Behind the rubber safety edge of a driverless vehicle lies a stiff backing that hangs under a 2 mm ledge and passes a collision into the frame. Take the ledge's underside and the vehicle's middle as datum: the edge's carrier rail, 470 long and 24 high, is centred 26.5 down and held by M4 screws at x ±45 and ±180, with its lead at x 160. M6 screws come down through the ledge at x ±76 and ±212. The frame offers two stay tips behind, at x ±75.5 and the rail's height, 19.8 behind the row of M6 screws, give or take 2 mm. A hit against a wall or a post in the middle brings 5.5 kN. Yearly need: 60.

Straight, solid and full of threads: that is flat bar, sawn to 470 and drilled. I take aluminium 6061-T6, 40 high and 16 thick.

Adjustable M8 screws in the bar meet the stay tips and take up the ±2 mm. Between them, a post in the middle bends the bar with 5,500 x 151/4 = 208 Nm on 40 x 16²/6 = 1,707 mm³, or 122 MPa. A flat wall loads the overhanging ends; at the M8 threads, less their holes, that gives about 112 MPa. Yield is near 240.

The height of 40 backs the whole carrier rail. The M6 threads from above are 15 deep and end 7.5 mm short of the M8 holes below them. The M4 screws pass through 4.5 mm holes from behind, and the lead through one of 6.

The model, in CadQuery:

```python
"""Bumper bar."""

import cadquery as cq

SHEET = 2
CLEAR = {3: 3.4, 4: 4.5, 5: 5.5, 6: 6.6, 8: 9}  # clearance holes, ISO 273
NOSE_GROMMET = (160, 42)
STAY_X = 75.5
LEDGE_Z = 79
BAR_SCREW_X = (-212, -76, 76, 212)
BAR_L, BAR_T, BAR_H, BAR_TAP = 470, 16, 40, 15
BUMPER_Z = 50.5
CARRIER_SCREW_X, BUMPER_LEAD_X, BUMPER_LEAD_HOLE = (-180, -45, 45, 180), NOSE_GROMMET[0], 6

bar = (
    cq.Workplane("XY")
    .rect(BAR_L, BAR_T)
    .extrude(-BAR_H)
    .pushPoints([(x, 0) for x in BAR_SCREW_X])
    .hole(6, BAR_TAP)
    .copyWorkplane(cq.Workplane("XZ", origin=(0, -BAR_T / 2, BUMPER_Z - LEDGE_Z + SHEET)))
    .pushPoints([(x, 0) for x in CARRIER_SCREW_X])
    .hole(CLEAR[4])
    .pushPoints([(BUMPER_LEAD_X, 0)])
    .hole(BUMPER_LEAD_HOLE)
    .pushPoints([(-STAY_X, 0), (STAY_X, 0)])  # thrust screws
    .hole(8)
)

result = bar
```
